Some places in a meter's row of signal terminals are left without metal parts. Some of these still have a screwdriver hole in the case, which this piece closes so that nobody looks for a screw there.

Depths are measured from the outer surface of the case.
- Case hole: 4 mm in diameter, 1.5 mm deep.
- Under it, on the same axis, lies the plastic terminal body, its top at 1.8 mm. It has a 2.8 mm hole down to 4.5 mm, which then opens into an empty chamber 3.6 mm wide and over 10 mm deep.
- The piece is pushed in from outside by hand, once, and stays in during wiring and transport.
- It ends level with the case.
- Flame class V0; -25 to +55 °C.
- Needed: 100,000 a year.

The terminal body offers an edge to catch on, 4.5 mm down, so the plug snaps in there and needs no glue. PA6 V0 is tough enough for thin snap legs and meets the flame class; injection moulding forms head and legs in one shot.

The head is 3.8 mm wide and 1.8 mm high. It rests on the terminal body and ends level with the case. A conical hole through it, 2.3 mm wide at the top and 1.1 mm below, avoids a thick lump that would sink.

Two legs, 0.65 mm thick and 1 mm wide, pass the 2.8 mm hole. Their barbs measure 3.4 mm across and are flat, so in the round hole their corners bend each leg 0.4 mm on the way in: 1.5 x 0.65 x 0.4 / 2.8² = 5 % strain, high but borne only once, and to be tested. The legs' ends, 1.4 mm beyond the barbs' edges, swing in further: 0.4 x (1 + 1.5 x 1.4 / 2.8) = 0.7 mm each, 1.4 mm together. The 1.2 mm between the legs is 0.2 mm too little for this: the ends would meet before the barbs are through, which would raise force and strain. The legs' inner faces are therefore bevelled from the barbs' edges down, by 0.2 mm at the ends, so that the gap there grows to 1.6 mm and 0.2 mm of it stays free. The barbs catch 4.6 mm down, with 0.1 mm of play, and taper toward their ends to lead in.

The part in build123d (millimetres):

```python
"""Blanking plug. Its top is z = 0."""

from build123d import *

ADD = Mode.ADD
SIDES = (-1, 1)
SHOULDER = 40
WALL = 1.5
PLAY = 0.2
BAR_Z = 20.5
BODY_TOP = SHOULDER - WALL - 0.3
HOLE, THROAT = 4, 2.8  # in the case and in the terminal body
BAR_T, SHANK, HEAD_H = 1.2, 12, 1.6  # contact bar and screw of a full pole
LIP = BAR_Z + BAR_T + SHANK + HEAD_H + PLAY  # keeps the screw captive


def prism(x0, x1, *corners, mode=ADD):
    """Extrudes a polygon of (y, z) corners from x0 to x1."""
    with BuildSketch(Plane.YZ.offset(x0)) as side:
        Polygon(*corners, align=None)
    extrude(side.sketch, abs(x1 - x0), dir=(1 if x1 > x0 else -1, 0, 0), mode=mode)


def turned(*corners, mode=ADD):
    """Revolves a polygon of (radius, z) corners about Z."""
    with BuildSketch(Plane.XZ) as half:
        Polygon(*corners, align=None)
    revolve(half.sketch, Axis.Z, mode=mode)


r, seat, lip = (HOLE - PLAY) / 2, BODY_TOP - SHOULDER, LIP - SHOULDER - 0.1
back, hollow = THROAT / 2 - 0.15, 0.55
with BuildPart() as plug:
    turned((hollow, seat), (r, seat), (r, -0.25), (r - 0.25, 0), (1.15, 0))
    for s in SIDES:  # legs that catch under the lip of an empty pole; bevelled inside, so that their ends don't meet on the way in
        prism(-0.5, 0.5, *[(s * y, z) for y, z in ((hollow + 0.05, seat), (back, seat), (back, lip), (back + 0.45, lip), (back - 0.1, lip - 1.4), (hollow + 0.25, lip - 1.4), (hollow + 0.05, lip))])

result = plug.part
```
